- The level top piece of an inflated arch that makes a race mark visible.
- Datum: the middle of its axis, y forward, z toward the outside of the arch.
- Two legs of 120 mm outside diameter join it, their axes meeting its own at y = +157 and −157. The axis turns by 74.5 degrees into the fore leg and by 75.5 degrees into the aft leg.
- Separate tapes of coated fabric, 40 mm wide and 2 mm thick, are welded inside its seams, 20 mm on each edge: one along its own seam and one round each joint with a leg.
- Air passes freely between it and both legs. A leg carries the valve.
- A bracket grips it in round seats of 60 mm radius, 36 mm wide, at y = ±98.
- Pressure: 0.2 bar. Wind, sun and spray.
- Yearly need: 120.

Air has to pass into both legs, so the tube is open at both ends and needs no hole of its own. It keeps the legs' 120 mm diameter, which also fits the bracket's seats.

Each end is mitred at half the turn, 37.25 degrees fore and 37.75 degrees aft. Tube and leg then present the same oval, and their edges butt all round. This makes the tube about 405 mm long on the outside of the arch and 223 mm on the inside.

It is one panel of coated fabric, knife-cut flat with two curved ends and closed by a hot-air seam. Its edges butt on the tape inside, as they do at the legs, so the panel is cut without a lap. The seam runs along the inside of the arch, where it is shortest. At 0.2 bar the skin carries 0.02 × 60 = 1.2 N/mm.

CAD program (FreeCAD, mm):

```python
"""Top tube."""

from math import radians, tan

import FreeCAD as App
import Part
from FreeCAD import Vector

FABRIC = 2
LEG_D = 120
TOP_HALF = 157
FORE_RAKE, AFT_RAKE = 15.5, 14.5

MIDDLE = (LEG_D - FABRIC) / 2
INSIDE, OUTSIDE = MIDDLE - FABRIC / 2, MIDDLE + FABRIC / 2


def mitre(rake):
    """Slope of the seam between the top tube and a leg."""
    return tan(radians(90 - rake) / 2)


def side_of(radius):
    """The side of the tube at a radius, between its two seams."""
    end = TOP_HALF + LEG_D
    core = Part.makeCylinder(radius, 2 * end, Vector(0, -end, 0), Vector(0, 1, 0))

    # Each point of the seam keeps its y through the fabric
    fore = mitre(FORE_RAKE) * MIDDLE / radius * LEG_D
    aft = mitre(AFT_RAKE) * MIDDLE / radius * LEG_D
    profile = Part.makePolygon([
        Vector(-LEG_D, -TOP_HALF + aft, -LEG_D),
        Vector(-LEG_D, TOP_HALF - fore, -LEG_D),
        Vector(-LEG_D, TOP_HALF + fore, LEG_D),
        Vector(-LEG_D, -TOP_HALF - aft, LEG_D),
        Vector(-LEG_D, -TOP_HALF + aft, -LEG_D),
    ])
    core = core.common(Part.Face(profile).extrude(Vector(2 * LEG_D, 0, 0)))
    return max(core.Faces, key=lambda face: face.Area)


def seam_edge(radius, y, rise):
    """The seam at a radius, an ellipse that starts at its top."""
    top = Vector(0, y + rise, radius)
    flank = Vector(radius, y, 0)
    return Part.Ellipse(top, flank, Vector(0, y, 0)).toShape()


def cut_faces(y, rise):
    """The knife cuts square to the fabric."""
    inner, middle, outer = [seam_edge(r, y, rise) for r in (INSIDE, MIDDLE, OUTSIDE)]
    return (Part.makeRuledSurface(inner, middle).Faces
            + Part.makeRuledSurface(middle, outer).Faces)


faces = [side_of(INSIDE), side_of(OUTSIDE)]
faces += cut_faces(TOP_HALF, mitre(FORE_RAKE) * MIDDLE)
faces += cut_faces(-TOP_HALF, -mitre(AFT_RAKE) * MIDDLE)

skin = Part.makeCompound(faces)
skin.sewShape()

result = Part.makeSolid(skin.Shells[0])
Part.show(result)
```
